Four pivot pins join the links of a load manipulator to its fork and head. Each needs a closure at both ends, which makes 320 a year.

The pin is 59.95 mm across and sits in 60 mm holes in two outer plates. Each of its ends lies 1.5 mm inside the plate's outer face and has a central M16 thread, 38 mm deep. Between the plates is a stack of shims, spacers and bearing rings, which the closure must draw together by pulling the plates inward. It must also keep the pin from wandering; about 3 kN can act along it.

At the fork, the plate ends 62 mm above the pin's centre, and adjusting screws stand 68 mm to either side. The pin does not turn in the plates. The closures stay in sight, indoors.

The pin ends 1.5 mm inside the plate, so a flat cap with one central screw bears on the plate and not on the pin. Tightening it pulls the plates onto the bearing stack.

At 100 mm across, the cap covers the 60 mm hole with a 20 mm wide ring all round. It stays inside the plate's end at 62 mm and clear of the adjusting screws.

The screw is a countersunk M16. Its cone centres the cap, which therefore needs no spigot, and its head ends flush. That countersink is 33.6 mm wide and about 8 mm deep, so a 10 mm cap keeps 2 mm of straight hole under it. A 6 mm cap could not hold the head.

I turn it from S355 bar, part it off, face it and zinc plate it. The outer rim has a 2 mm chamfer.

CAD program (build123d, mm):

```python
"""Pin cap."""

from build123d import *

SUNK_HEAD = {6: (13.44, 4), 12: (26.88, 8), 16: (33.6, 10)}  # ISO 10642: head, key
CLEAR = {5: 5.5, 6: 6.6, 8: 9, 10: 11, 12: 13.5, 14: 15.5, 16: 17.5, 20: 22, 24: 26}  # ISO 273, medium
PIN_CAP_D = 100
PIN_CAP_T = 10


def outline(*corners):
    """A polygon; a third number rounds that corner."""
    with BuildSketch() as sketch:
        Polygon(*[c[:2] for c in corners], align=None)
        for x, y, radius in (c for c in corners if len(c) > 2):
            fillet(sketch.vertices().sort_by_distance((x, y, 0))[0], radius)
    return sketch.sketch


def half_section(*corners):
    """The half section (r, z) of a round piece; a third number chamfers that corner."""
    points = []
    for k, corner in enumerate(corners):
        here = Vector(corner[:2])
        beside = [Vector(corners[j % len(corners)][:2]) for j in (k - 1, k + 1)]
        points += [here + (p - here).normalized() * corner[2] for p in beside] if len(corner) > 2 else [here]
    return Plane.XZ * outline(*[(p.X, p.Y) for p in points])


d = PIN_CAP_D
t = PIN_CAP_T
screw = 16

head, hole = SUNK_HEAD[screw][0] / 2, CLEAR[screw] / 2
with BuildPart() as part:
    revolve(half_section((hole, 0), (d / 2, 0, 0.5), (d / 2, t, 2), (head, t), (hole, t - head + hole)), Axis.Z)

result = part.part
```
